The hood closes the top of a driverless tractor's front body, over the batteries. Ten are needed a year.

Datum: floor, centreline, midway between the axles; y runs rearward, z up.

- It continues the body's skin. Its edge follows the side panels' upper line through (0, -2050, 1568), (±435, -1050, 1602) and (±434, -537, 1551). The crown is at z = 1768 over y = -1050. Behind, it meets the next top panel along a seam straight across at y = -537, which is at z = 1709 on the centreline.
- A fixed upright mast, 136 mm across, passes through it at (0, -1045).
- Six M6 screws hold it, near (±150, -1827, 1675), (±300, -1545, 1702) and (±300, -665, 1690). Each tightens on an 8.2 mm steel sleeve in a rubber cushion, under an 18 mm washer.
- It lifts off upward for service.
- Sun, rain and wash-down; it gets up to 40 K warmer or colder than when fitted.

This is a large, gently domed skin with no undercut along its upward draw. Ten a year don't pay for an injection mould, so I vacuum-form it from ABS, 3.5 mm thick, then drill, trim and paint it.

Heat sets the holes. ABS grows about 0.09 mm per metre and kelvin. The outermost screws lie about 650 mm from the middle of the pattern, where 40 K makes 2.3 mm. Holes of 12.5 mm over the 8.2 mm sleeves leave 2.15 mm all round, and the domed sheet takes up the rest by flexing. The 18 mm washer still covers a hole that has moved that far.

The edge stays 4 mm inside the seam line, so that the panel can grow and lift off without rubbing its neighbours. Along the front and sides I trim it square to the skin. The sides stand only about 17° off upright beside the mast, so a cut straight down would run the wall out to a sharp 17° feather there, and its outer face would end about 14 mm above the seam instead of 4 mm. The rear edge is cut straight down, which is within 10° of square there. The mast's opening is 140 mm, 2 mm clear all round. That is enough, because the mast stands only about 200 mm from the middle of the screw pattern and the sheet moves less than 1 mm there.

CAD program (CadQuery, mm):

```python
"""Hood, in a frame of its own: the origin lies on the mast's axis, 1770 above the floor; x runs rearward, y to the tractor's right and z up."""

import math
import cadquery as cq

NET = [
    [(0, -1740, 1712), (0, -1890, 1680), (0, -2020, 1636), (0, -2062, 1560), (0, -2070, 1530), (0, -2071, 1490), (0, -2071, 1440), (0, -2070, 1380), (0, -2067, 1320), (0, -2062, 1240), (0, -2052, 1100), (0, -2042, 850), (0, -2054, 560)],
    [(0, -1720, 1717), (90, -1865, 1683), (160, -2002, 1635), (180, -2045, 1560), (182, -2052, 1530), (182, -2053, 1490), (182, -2053, 1440), (180, -2052, 1380), (175, -2050, 1320), (168, -2046, 1240), (160, -2040, 1100), (165, -2038, 850), (170, -2052, 560)],
    [(0, -1675, 1726), (165, -1790, 1690), (295, -1905, 1636), (325, -1935, 1558), (330, -1940, 1528), (331, -1940, 1490), (330, -1940, 1440), (326, -1940, 1380), (316, -1942, 1320), (304, -1946, 1240), (290, -1955, 1100), (290, -1965, 850), (285, -1975, 560)],
    [(0, -1600, 1740), (205, -1675, 1710), (355, -1730, 1655), (385, -1745, 1564), (391, -1748, 1522), (391, -1750, 1486), (389, -1752, 1430), (380, -1756, 1365), (362, -1764, 1310), (346, -1776, 1235), (336, -1795, 1110), (332, -1815, 860), (322, -1825, 560)],
    [(0, -1480, 1758), (225, -1520, 1737), (382, -1545, 1680), (415, -1560, 1578), (423, -1560, 1528), (402, -1560, 1510), (424, -1560, 1435), (420, -1560, 1385), (398, -1560, 1355), (348, -1560, 1275), (345, -1560, 1180), (335, -1560, 900), (320, -1560, 560)],
    [(0, -1300, 1772), (240, -1315, 1755), (400, -1325, 1695), (435, -1330, 1592), (444, -1330, 1550), (416, -1330, 1533), (449, -1330, 1487), (451, -1330, 1448), (426, -1330, 1422), (330, -1330, 1337), (338, -1330, 1260), (322, -1330, 920), (312, -1330, 560)],
    [(0, -1050, 1780), (245, -1050, 1762), (405, -1050, 1700), (440, -1050, 1597), (448, -1050, 1557), (444, -1050, 1535), (456, -1050, 1497), (457, -1050, 1462), (431, -1050, 1435), (330, -1050, 1347), (338, -1050, 1270), (322, -1050, 920), (312, -1050, 560)],
    [(0, -780, 1754), (245, -780, 1736), (405, -780, 1675), (440, -780, 1570), (449, -780, 1535), (455, -780, 1505), (461, -780, 1470), (462, -780, 1435), (436, -790, 1405), (332, -810, 1312), (336, -820, 1230), (322, -820, 910), (312, -820, 560)],
    [(0, -545, 1717), (240, -545, 1699), (395, -545, 1644), (440, -545, 1545), (455, -545, 1505), (466, -550, 1465), (474, -560, 1410), (476, -570, 1355), (452, -580, 1315), (350, -600, 1215), (338, -610, 1125), (324, -620, 900), (314, -620, 560)],
    [(0, -380, 1688), (230, -380, 1671), (380, -380, 1620), (435, -380, 1515), (462, -380, 1465), (488, -388, 1422), (508, -405, 1350), (514, -430, 1245), (496, -432, 1190), (440, -425, 1120), (420, -405, 1030), (410, -390, 850), (410, -390, 520)],
    [(0, -220, 1662), (220, -220, 1648), (360, -220, 1600), (430, -220, 1480), (490, -225, 1425), (570, -240, 1408), (650, -270, 1355), (690, -290, 1235), (700, -290, 1145), (705, -280, 1055), (705, -262, 950), (700, -250, 780), (690, -250, 520)],
    [(0, -70, 1650), (210, -70, 1638), (350, -70, 1590), (430, -70, 1465), (510, -70, 1415), (640, -80, 1416), (750, -110, 1365), (820, -130, 1240), (840, -135, 1140), (848, -135, 1050), (845, -135, 950), (830, -135, 780), (800, -135, 520)],
    [(0, 130, 1668), (220, 130, 1655), (370, 130, 1605), (450, 130, 1480), (530, 130, 1422), (660, 130, 1420), (780, 120, 1372), (850, 100, 1260), (872, 90, 1160), (880, 80, 1060), (878, 70, 950), (864, 60, 780), (835, 50, 520)],
    [(0, 400, 1712), (250, 400, 1697), (420, 400, 1645), (510, 400, 1535), (590, 400, 1480), (700, 400, 1462), (810, 400, 1410), (878, 395, 1310), (905, 380, 1200), (916, 360, 1080), (916, 340, 950), (906, 310, 780), (880, 280, 520)],
    [(0, 680, 1752), (280, 680, 1736), (460, 680, 1680), (555, 680, 1580), (640, 680, 1545), (740, 680, 1528), (845, 680, 1478), (908, 680, 1385), (938, 680, 1280), (946, 670, 1150), (946, 660, 1000), (940, 640, 800), (925, 620, 520)],
    [(0, 960, 1726), (290, 960, 1714), (470, 960, 1672), (565, 960, 1595), (650, 960, 1580), (750, 960, 1568), (852, 960, 1520), (912, 960, 1430), (940, 960, 1330), (948, 960, 1200), (948, 960, 1030), (945, 960, 820), (935, 960, 520)],
    [(0, 1220, 1697), (290, 1215, 1688), (470, 1205, 1655), (565, 1200, 1590), (650, 1200, 1575), (750, 1200, 1562), (847, 1200, 1514), (907, 1200, 1422), (934, 1200, 1320), (942, 1200, 1190), (944, 1200, 1020), (942, 1200, 820), (935, 1200, 520)],
    [(0, 1400, 1682), (290, 1375, 1670), (470, 1340, 1630), (565, 1350, 1540), (650, 1360, 1512), (750, 1360, 1498), (840, 1360, 1455), (898, 1360, 1378), (923, 1360, 1285), (932, 1360, 1160), (935, 1360, 1000), (935, 1360, 810), (930, 1360, 520)],
    [(0, 1440, 1560), (290, 1435, 1550), (470, 1440, 1515), (565, 1480, 1445), (650, 1495, 1420), (745, 1495, 1405), (830, 1495, 1370), (885, 1495, 1310), (908, 1495, 1225), (918, 1495, 1110), (922, 1495, 970), (922, 1495, 800), (920, 1495, 520)],
    [(0, 1710, 1340), (290, 1710, 1328), (470, 1710, 1300), (565, 1710, 1270), (650, 1710, 1258), (735, 1708, 1246), (810, 1700, 1222), (858, 1690, 1175), (882, 1680, 1105), (894, 1680, 1020), (900, 1680, 920), (902, 1680, 780), (902, 1680, 520)],
]
WALL = 3.5
BELT = 3  # the line of the net along which the top panels meet the sides
LID_GAP = 4
HOOD_SEAM = [(8.1, 0), (8.1, BELT)]
MAST_Y, MAST_D = -1045, 136
HOOP_MOUNTS = [(150, -1827, 1675), (300, -1545, 1702), (300, -665, 1690)]
PANEL_HOLE = 12.5


def net_point(i, j):
    """The net runs on as its mirror image across the centre plane, and straight past tail and skirt."""
    if i < 0 or j < 0:
        x, y, z = net_point(abs(i), abs(j))
        return x if i < 0 and j < 0 else -x, y, z
    if i >= len(NET):
        return tuple(2 * a - b for a, b in zip(net_point(i - 1, j), net_point(i - 2, j)))
    if j >= len(NET[0]):
        return tuple(2 * a - b for a, b in zip(net_point(i, j - 1), net_point(i, j - 2)))
    return NET[i][j]


def net_cell(i, j):
    return list(zip(*(net_point(i + a, j + b) for a in range(-1, 3) for b in range(-1, 3))))


def skin(u, v):
    """The cubic B-spline surface over the net: u counts the ribs, v the points down a rib."""
    blend = lambda t: ((1 - t) ** 3, 3 * t ** 3 - 6 * t * t + 4, 3 * (t + t * t - t ** 3) + 1, t ** 3)
    i, j = math.floor(u), math.floor(v)
    weights = [a * b / 36 for a in blend(u - i) for b in blend(v - j)]
    return tuple(dot(weights, axis) for axis in net_cell(i, j))


def dot(a, b):
    return sum(p * q for p, q in zip(a, b))


def step(point, way, far):
    return tuple(p + far * w for p, w in zip(point, way))


def cross(a, b):
    return a[1] * b[2] - a[2] * b[1], a[2] * b[0] - a[0] * b[2], a[0] * b[1] - a[1] * b[0]


def tangents(surface, u, v, h=1e-4):
    at = surface(u, v)
    return at, *([(q - p) / h for p, q in zip(at, surface(*on))] for on in ((u + h, v), (u, v + h)))


def under(surface, u, v, depth):
    """The point that lies depth below the surface."""
    at, du, dv = tangents(surface, u, v)
    inward = cross(du, dv)
    return step(at, inward, depth / math.hypot(*inward))


def on_skin(point):
    """(u, v) of the skin's point nearest to a point of the left half."""
    landmarks = [(u, v) for u in spread(0.1, len(NET) - 1, 40) for v in spread(0.1, len(NET[0]) - 1, 24)]
    u, v = min(landmarks, key=lambda w: math.dist(skin(*w), point))
    for _ in range(60):
        at, du, dv = tangents(skin, u, v)
        miss = step(point, at, -1)
        u, v = (w + max(-0.2, min(0.2, 0.6 * dot(miss, d) / dot(d, d))) for w, d in ((u, du), (v, dv)))
    return u, v


def outward(u, v):
    return -cq.Vector(cross(*tangents(skin, u, v)[1:])).normalized()


def flip(point):
    x, y, z = point
    return -x, y, z


def seam(start, end, gap, count):
    """Points along a seam on the inside of the wall, set off to its left by the gap."""
    spots = list(zip(spread(start[0], end[0], count), spread(start[1], end[1], count)))
    line = [cq.Vector(under(skin, *w, WALL)) for w in spots]
    ways = [(line[min(k + 1, count)] - line[max(k - 1, 0)]).normalized() for k in range(count + 1)]
    return [(p + outward(*w).cross(t) * gap).toTuple() for p, w, t in zip(line, spots, ways)]


def across(run):
    """A run that starts on the centre plane, with its mirror image before it."""
    return [flip(p) for p in run[:0:-1]] + list(run)


def spread(first, last, count):
    return [first + (last - first) * k / count for k in range(count + 1)]


def local(point):
    """A point of the tractor in the frame of the hood."""
    x, y, z = point
    return y - MAST_Y, -x, z - 1770


def sheet(us, vs, depth=0, thick=WALL, surface=skin):
    """A wall of even thickness under the surface, lofted rib by rib, in the frame of its panel."""
    ribs = []
    for u in us:
        outer, inner = ([cq.Vector(local(under(surface, u, v, d))) for v in vs] for d in (depth, depth + thick))
        faces = [cq.Edge.makeSpline(line, parameters=list(range(len(vs)))) for line in (outer, inner[::-1])]
        ribs.append(cq.Wire.assembleEdges([faces[0], cq.Edge.makeLine(outer[-1], inner[-1]), faces[1], cq.Edge.makeLine(inner[0], outer[0])]))
    return cq.Workplane(obj=cq.Solid.makeLoft(ribs))


def crown(t, s):
    """The skin over the hood on a plain grid, t from front to back and s across: the ribs fan out round the nose."""
    u, v = 1.7 + 6.7 * t, BELT + 0.8
    middle = u * u - (v * v + 1.7 ** 2) * (1 - t) ** 2
    w = complex(middle + (u * u - v * v - middle) * s * s - 3 * s * s * (1 - t) ** 6, 2 * u * v * s) ** 0.5
    return skin(w.real, w.imag)


def lid_skin(u, v):
    """The skin along the hood's front and sides, shifted so that BELT falls on the hood's edge, LID_GAP short of the seam."""
    _, du, dv = tangents(skin, u, BELT)
    return skin(u, v - LID_GAP * math.hypot(*du) / math.hypot(*cross(du, dv)))


ROUGH = BELT + 0.25  # front and sides are first cut straight down, a little below their edge
rear = seam((HOOD_SEAM[0][0], ROUGH), HOOD_SEAM[0], LID_GAP, 16)
front = seam((0, ROUGH), (HOOD_SEAM[0][0], ROUGH), 0, 70)[:-1] + rear[:1]
edge = (
    cq.Workplane("XY")
    .spline([local(p)[:2] for p in across(front)])
    .spline([local(p)[:2] for p in across(rear[::-1])[::-1]])
    .wire()
    .extrude(900, both=True)
)
mast = cq.Workplane("XY").circle(MAST_D / 2 + 2).extrude(900, both=True)

hood = sheet([t ** 1.5 for t in spread(0, 1, 44)], spread(-1, 1, 48), surface=crown).intersect(edge).cut(mast)

# Holes for the hoops' mounts, drilled square to the skin on both sides
for mount in HOOP_MOUNTS:
    u, v = on_skin(mount)
    normal = outward(u, v)
    drill = cq.Workplane(
        cq.Plane(origin=local(skin(u, v)), normal=(normal.y, -normal.x, normal.z))
    ).cylinder(40, PANEL_HOLE / 2)
    hood = hood.cut(drill).cut(drill.mirror("XZ"))

# What is left below the edge comes off square to the skin, from one rear corner round the nose to the other
hood = hood.cut(sheet(spread(-8.4, 8.4, 84), spread(BELT, BELT + 0.6, 6), -4, WALL + 8, lid_skin))

result = hood
```
